This part steers a small mapping aeroplane in yaw, swinging ±25° in a gap in the fin's trailing edge. The gap runs from 122 to 271 mm above the belly; the hinge line is upright on the fin's centre plane, 48 mm ahead of the trailing edge and 0.4 mm behind the gap's front wall, and the fin is 12 to 14 mm thick there. Hinges with 3 mm shanks, 14 mm long, sit at heights 145 and 248. At height 188, 15 mm behind the hinge line, a horn with a 15 x 8 x 1.4 mm foot stands out to the left; its 2 x 6 mm tongue goes through to an equal plate on the right, and the two, each sloping 6° inward toward the trailing edge, are made to grip 8 mm of material at their middle. Full throw at 100 km/h takes 0.04 N m. We need 3,000 a year.

A throw of ±25° shapes the front edge: a vee whose flanks lean back 26°, starting from a 3.2 mm flat that stands 0.4 mm behind the hinge line. It swings fully without touching the fin. Top and bottom each clear the gap by 1.2 mm, which leaves the rudder 146.6 mm tall.

The load is tiny, so solid EPO is enough, steam-chest moulded to the fin's section and parted on its centre plane. It thins to 3 mm at the trailing edge, the least that fills well.

Seats on both faces let the horn's foot and the plate into the surface and leave the 8 mm of foam that they are made to grip; a slot joins the seats for the tongue. Pushing and pulling are then shared by both skins. The two hinge holes are drilled after moulding, 3.1 mm across and about 14 deep.

CAD program (CadQuery, mm):

```python
"""Rudder, in its place on the aeroplane: x to the left from the fin's centre plane, y aft from the nose tip (the hinge line is at 1005), z up from the belly."""

import math
import cadquery as cq

TRAILING_EDGE = 3  # the thinnest foam that fills
FIN_ROOT, FIN_END = (158, 95, 805, 1053, 29), (282, 282, 915, 1053, 16)
RUDDER_Y, RUDDER_Z, RUDDER_HINGES, RUDDER_HORN, RUDDER_THROW = 1005, (122, 271), (145, 248), 188, 25
HINGE_D = 3
HINGE_L = 14
HINGE_GAP = 0.4
END_GAP = 1.2
HORN_T, HORN_AT, HORN_PLATE, HORN_TONGUE, HORN_WEDGE, HORN_GRIP = 2, 15, (15, 8, 1.4), 6, 6, 8


def lean(angle):
    return math.tan(math.radians(angle))


def drafted(base, length, width, depth, draft):
    """A rectangular block, true at the base plane and opening with draft toward depth."""
    more = 2 * abs(depth) * lean(draft)
    return base.rect(length, width).workplane(offset=depth).rect(length + more, width + more).loft(ruled=True)


def drilled(d, start, end):
    """A blind hole along y with the drill's point."""
    profile = [(0, start), (d / 2, start), (d / 2, end), (0, end + d / 2 / lean(59))]
    return cq.Workplane("XY").polyline(profile).close().revolve(360, (0, 0), (0, 1))


def foil_point(u, chord, thick, side):
    """Distance from the nose and height of a symmetric NACA four-digit section's upper (1) or lower (-1) skin; u is the root of the chord's share."""
    s = u * u
    half = 5 * (thick - 0.35 * TRAILING_EDGE) * (0.2969 * u - 0.126 * s - 0.3516 * s ** 2 + 0.2843 * s ** 3 - 0.1036 * s ** 4)
    nose_draft = 0.08 * thick * (u - s)
    return chord * s + nose_draft, side * (half + s * TRAILING_EDGE / 2)


def fin_section(row):
    z0, z1, front, rear, thick = row
    chord = rear - front
    skins = []
    for side in (1, -1):
        points = []
        for k in range(15):
            s, h = foil_point(k / 14, chord, thick, side)
            points.append(cq.Vector(h, front + s, z0 + (z1 - z0) * s / chord))
        skins.append(cq.Edge.makeSpline(points, parameters=list(range(15))))
    tail = cq.Edge.makeLine(skins[0].endPoint(), skins[1].endPoint())
    return cq.Wire.assembleEdges([skins[0], tail, skins[1]])


def fin_panel():
    return cq.Workplane(obj=cq.Solid.makeLoft([fin_section(FIN_ROOT), fin_section(FIN_END)], True))


def horn_pockets():
    """Seats for the horn's foot and its backing plate, and the slot between them."""
    horn = cq.Plane(origin=(0, RUDDER_Y + HORN_AT, RUDDER_HORN), xDir=(0, 1, 0), normal=(-1, 0, 0))
    long, wide, _ = HORN_PLATE
    back = long / 2 + 0.2
    pockets = []
    for side, front in ((1, back), (-1, HORN_AT + 2)):
        seat = (
            cq.Workplane(horn)
            .workplane(offset=side * HORN_GRIP / 2)
            .transformed(rotate=(0, side * HORN_WEDGE, 0))
            .center((back - front) / 2, 0)
        )
        pockets.append(drafted(seat, back + front, wide + 0.2, side * 5, 12))
    slot = cq.Workplane(horn).workplane(offset=6)
    pockets.append(drafted(slot, HORN_TONGUE + 1.2, HORN_T, -13, 0.5))
    return pockets


def hinge_holes():
    hole = drilled(HINGE_D + 0.1, -2, HINGE_L + 0.5)
    return [hole.translate((0, RUDDER_Y, z)) for z in RUDDER_HINGES]


def vee_nose(y, throw):
    """Outline, seen along the hinge line, of a control surface that is hinged on its centre line."""
    front, back = y + HINGE_GAP, 12 * lean(throw + 1)
    return [(1.6, front), (13.6, front + back), (13.6, y + 80), (-13.6, y + 80), (-13.6, front + back), (-1.6, front)]


def make_rudder():
    bottom, top = RUDDER_Z[0] + END_GAP, RUDDER_Z[1] - END_GAP
    nose = (
        cq.Workplane("XY", origin=(0, 0, bottom))
        .polyline(vee_nose(RUDDER_Y, RUDDER_THROW))
        .close()
        .extrude(top - bottom)
    )
    rudder = fin_panel().intersect(nose)
    for hollow in (*horn_pockets(), *hinge_holes()):
        rudder = rudder.cut(hollow)
    return rudder


result = make_rudder()
```
